Extinguishing powder leaves a drone through a telescopic lance. This piece finishes the tip of its innermost tube.

- The tube is carbon, 10 mm outside and 8 mm inside.
- The tip must not throttle the flow. Back pressure would push the lance's sections apart.
- Up to 12 bar if the tip is blocked.
- Crews pull the lance out by this piece, with up to 150 N.
- A twist-lock nut slides on the same tube and must not come off the end. It is 25 mm outside, with an 11.8 mm opening.
- The closed lance leaves 7 mm of bare tube ahead of the nut's travel.
- Abrasive powder, rain, gloved hands.
- 100 a year.

The bore decides this part. It stays at the tube's own 8 mm right to the mouth, so the tip adds no restriction. Behind it a 10.1 mm seat takes 7 mm of tube, which is bonded in and butts against a 1 mm step.

The bond covers π × 10 × 7 = 220 mm², so a 150 N pull puts 0.7 MPa on it. With the mouth blocked, 12 bar pushes over the tube's whole 79 mm², for another 94 N.

Outside, the nozzle is 30 mm long. The first 25 mm are a 16 mm neck, which can't pass the nut's 11.8 mm opening. Then comes a flange 30 mm across and 5 mm thick, with both edges chamfered 1 mm to spare the gloves. It is turned in one piece from 6061, anodised because powder would soon score bare aluminium.

The flange is there for gloved fingers on a closed lance. The seat takes up all 7 mm of bare tube, so the 25 mm nut stands at most its 1.5 mm of travel behind the nozzle. It would cover the rear shoulder of a plain ring 22 mm across and 9 mm long. That would leave 8 mm of smooth rim, where a 150 N pull at a friction of 0.3 needs a pinch of 150 / (2 × 0.3) = 250 N, more than fingers can give. With the neck, fingers have 25 mm of room ahead of the nut, and pull on a shoulder (30 − 16) / 2 = 7 mm high.

The part in FreeCAD (millimetres):

```python
"""Nozzle."""

import FreeCAD as App
import Part
from FreeCAD import Vector

LANCE_D = (22, 18, 14, 10)
LANCE_WALL = 1
NOZZLE_D = 30  # the flange, which fingers pull on
NOZZLE_LONG = 31
NOZZLE_NECK_D = 16  # room for fingers behind the flange; still stops the nut
NOZZLE_FLANGE_T = 5
NOZZLE_SEAT = 8
BOND = 0.1


def turned(profile):
    """Revolves (radius, length) points about Z."""
    points = [Vector(r, 0, z) for r, z in profile]
    face = Part.Face(Part.makePolygon(points + points[:1]))
    return face.revolve(Vector(0, 0, 0), Vector(0, 0, 1), 360)


NOZZLE_WAY, NOZZLE_R, NOZZLE_BORE = LANCE_D[3] / 2 - LANCE_WALL, NOZZLE_D / 2, (LANCE_D[3] + BOND) / 2
NOZZLE_NECK_R, NOZZLE_FLANGE_Z = NOZZLE_NECK_D / 2, NOZZLE_LONG - NOZZLE_FLANGE_T
NOZZLE = [(NOZZLE_WAY, NOZZLE_LONG), (NOZZLE_R - 1, NOZZLE_LONG), (NOZZLE_R, NOZZLE_LONG - 1), (NOZZLE_R, NOZZLE_FLANGE_Z + 1), (NOZZLE_R - 1, NOZZLE_FLANGE_Z), (NOZZLE_NECK_R, NOZZLE_FLANGE_Z),
          (NOZZLE_NECK_R, 1), (NOZZLE_BORE, 1), (NOZZLE_BORE, NOZZLE_SEAT), (NOZZLE_WAY, NOZZLE_SEAT)]


def make_nozzle():
    return turned(NOZZLE)


result = make_nozzle()
Part.show(result)
```
